The cabinet door is a tray of 1 mm steel, open at the back: 398 wide, 501 high and 18 deep outside, powder coated about 0.07 mm thick. Design the piece that closes it from behind and carries the hinges. It goes in after the tray is coated.

Measure from the tray's hinge edge and lower edge, outside.
- Two 35 mm hinge cups, 11.5 deep, centred 22.5 in, at heights 81 and 401. Each has two 4 mm rivets, 28.5 in, 24 above and below its centre.
- The pull's two M5 screws, with 9.5 mm heads, are driven from behind through the tray's front wall, 358.5 in, at heights 177.5 and 461.5.

The finished door weighs about 3.5 kg and is opened daily, outdoors. Its back should lie flush with the tray's edges. We make 20,000 a year.

A second, shallower tray does the job: 0.8 mm DC01, pierced and blanked in a die, folded on four sides and powder coated. Outside it is 395.6 × 498.6 mm, which leaves 0.2 mm a side in the door tray for two coats of 0.07 mm.

Its flanges are 15 mm deep and point forward, so they stop 2 mm short of the door's front wall while the back lies flush. Welding would burn the coats, so two blind rivets through each upright flange hold it, 45 mm from the door's top and bottom and clear of the hinge cups.

The cups sit in 35.4 mm holes. The door's weight pulls on them with about 34 N × 177 / 320 = 19 N, which 0.8 mm sheet bears easily. Two 14 mm holes let the pull's screw heads and the driver through. All rivet holes are punched 4.3 mm, so that a 4 mm rivet still enters after coating.

The part in FreeCAD (millimetres):

```python
"""Door liner. Closes the skin from behind, and is riveted in once both are coated; the pull's screws go in through it.

Drawn where it stands in the cart, with the front toward -y: the door tray's hinge edge is at x = -399.5, its lower edge at z = 129 and its front at y = -256.
"""

import FreeCAD as App
import Part
from FreeCAD import Vector

T = 1  # panels. Inside bend radius one thickness
NUT_HEAD = {4: 1, 5: 1, 6: 1.5}  # rivet nuts, whose flange is wider than the screw's head
COATED_RIVET_HOLE = 4.3  # 4 mm blind rivets take 4.1 to 4.2 once the powder is on
LEG_W = 50
CART_X, CART_Y = 455, 256  # half sizes over the legs
CAB_X = CART_X - LEG_W - NUT_HEAD[6]
PANEL_X = CAB_X - T
FRONT_T = 18
LINER_T, LINER_GAP, LINER_RIVET_IN = 0.8, 0.2, 45  # the gap leaves room for the coats
FRONT_Y = FRONT_T - CART_Y  # the door's back face
DOOR_W, DOOR_X, DOOR_Z = 398, -200.5, (129, 630)
HINGE_Z = (210, 530)
CUP_D = 35
CUP_OFF = 23.5
PULL_SCREWS = 284
DOOR_PULL = (-41, 448.5)
SIDES = (-1, 1)

HINGE_X = T + NUT_HEAD[4] - PANEL_X
CUPS = [(HINGE_X + CUP_OFF, z) for z in HINGE_Z]
CUP_RIVETS = [(x + 6, z + s * 24) for x, z in CUPS for s in SIDES]
LINER_RIVETS = [(FRONT_Y - FRONT_T / 2, z) for z in (DOOR_Z[0] + LINER_RIVET_IN, DOOR_Z[1] - LINER_RIVET_IN)]
PULL_BOLTS = [(DOOR_PULL[0], DOOR_PULL[1] + s * PULL_SCREWS / 2) for s in SIDES]


def block(width, depth, length, radius):
    """A centred box with its two upright back edges rounded."""
    box = Part.makeBox(width, depth, length, Vector(-width / 2, -depth / 2, -length / 2))
    edges = [e for e in box.Edges if e.BoundBox.YMin > 0 and e.BoundBox.ZLength > length / 2]
    return box.makeFillet(radius, edges)


def channel(width, depth, length, t):
    """A strip bent into a U that opens to the front, and reaches over length along z."""
    outer = block(width, depth, length, 2 * t)
    inner = block(width - 2 * t, depth, length, t)
    return outer.cut(inner.translated(Vector(0, -t, 0)))


def tray(width, depth, height, t):
    """A panel with a flange on each side, and open corners."""
    upright = channel(width, depth, height - 4 * t, t)
    across = channel(height, depth, width - 4 * t, t).rotated(Vector(0, 0, 0), Vector(0, 1, 0), 90)
    return upright.fuse(across).removeSplitter()


low, high = DOOR_Z
inset = T + LINER_GAP
flange = FRONT_T - 3 * T

liner = tray(DOOR_W - 2 * inset, flange, high - low - 2 * inset, LINER_T)
liner = liner.translated(Vector(DOOR_X, FRONT_Y - flange / 2, (low + high) / 2))

# Through the panel, from the front
holes = [
    Part.makeCylinder(d / 2, 2 * FRONT_T, Vector(x, -CART_Y, z), Vector(0, 1, 0))
    for points, d in ((PULL_BOLTS, 14), (CUPS, CUP_D + 0.4), (CUP_RIVETS, COATED_RIVET_HOLE))
    for x, z in points
]

# Through both side flanges
holes += [
    Part.makeCylinder(COATED_RIVET_HOLE / 2, CART_X, Vector(0, y, z), Vector(-1, 0, 0))
    for y, z in LINER_RIVETS
]

result = liner.cut(holes)
Part.show(result)
```
